One end of a gearbox's worm housing needs closing, and the closure must also hold the worm's bearing in place and seal its shaft. Take the housing's end face as datum: it is 75 mm in diameter with a 47 mm bore and three M6 threads on a 61 mm circle, and a 0.5 mm shim lies on it. The bearing's outer ring, 47 mm in diameter, has its back 10.5 mm inside; its roller cage needs free space in the middle. A 25 mm shaft turns through at 1500 rpm and runs in a 25 x 40 x 7 mm lip seal. The bearing pushes outward with 2.3 kN at the motor's rated torque, and with up to 4.6 kN at its peak, which is twice the rated one. Grease is inside, dust and splashes outside, and 300 are made a year.

The cap is a stepped ring in iron. It is sand cast and turned from both sides, which wastes less than turning it from bar.

A spigot of 46.94 mm centres it in the 47 mm bore and reaches 10.975 mm past the flange. With the 0.5 mm shim it ends 0.025 mm short of the bearing ring, its half of the worm's end play. The spigot's end is chamfered 1.2 mm inside to clear the cage. The ring that remains, from 40.4 to 45.9 mm, takes the peak of 4.6 kN at about 12 MPa, which is little for iron.

The flange is only 6 mm thick, less than the seal's width, so the 40 mm seal bore runs 1.3 mm on into the spigot. There it meets a 38 mm step, which stops the seal as it is pressed in. The seal then lies just below the outer face. Three 6.6 mm holes take the screws.

The model, in FreeCAD:

```python
"""End cap. z = 0 is the flange's underside, which lies on the shim, 0.5 mm outside the housing's end face; z points out of the housing. BARREL_END, CAP_X and WORM_SHOULDER are measured from the worm's middle."""

import math
import FreeCAD as App
import Part
from FreeCAD import Vector

SLIP = 0.06
BARREL_D = 75
BARREL_END = 57.5
CAP_BOLTS = [(30.5 * math.cos(math.radians(a)), 30.5 * math.sin(math.radians(a))) for a in (90, 210, 330)]
CAP_BOLT_D = 6
TAPER_OD = 47
TAPER_T = 15
CAGE_ROOM = 1.2
SEAL_OD = 40
SEAL_DEPTH = 7.3
SEAL_STOP_D = 38
SHIM_T, END_PLAY = 0.5, 0.05  # nominal: the worm's play is measured in each box, and its two shims are ground, 0.35 to 0.85 thick, to leave 0.03 to 0.08
WORM_SHOULDER = 32
CAP_X = BARREL_END + SHIM_T
SPIGOT_L = CAP_X - WORM_SHOULDER - TAPER_T - END_PLAY / 2
CAP_T = 6
CLEAR = {2.5: 2.9, 3: 3.4, 4: 4.5, 6: 6.6, 8: 9}  # ISO 273


def section(*corners):
    """Half the section of a round piece, from corners (radius, z); a third number is a chamfer."""
    points = [Vector(corner[0], 0, corner[1]) for corner in corners]
    outline = []
    for i, corner in enumerate(corners):
        point = points[i]
        if len(corner) > 2:
            for neighbour in (points[i - 1], points[(i + 1) % len(points)]):
                outline.append(point + (neighbour - point).normalize() * corner[2])
        else:
            outline.append(point)
    return Part.Face(Part.makePolygon(outline + [outline[0]]))


SPIGOT_R = (TAPER_OD - SLIP) / 2
CAP_INNER_SIDE = [(SPIGOT_R, -SPIGOT_L, 0.5), (SPIGOT_R, 0), (BARREL_D / 2, 0, 0.5), (BARREL_D / 2, CAP_T, 1)]
CAP_BORE = [(SEAL_OD / 2, CAP_T, 0.5), (SEAL_OD / 2, CAP_T - SEAL_DEPTH), (SEAL_STOP_D / 2, CAP_T - SEAL_DEPTH), (SEAL_STOP_D / 2, -SPIGOT_L, CAGE_ROOM)]

cap = section(*CAP_INNER_SIDE, *CAP_BORE).revolve(Vector(0, 0, 0), Vector(0, 0, 1), 360)
for x, y in CAP_BOLTS:
    cap = cap.cut(Part.makeCylinder(CLEAR[CAP_BOLT_D] / 2, CAP_T, Vector(x, y, 0)))

result = cap
Part.show(result)
```
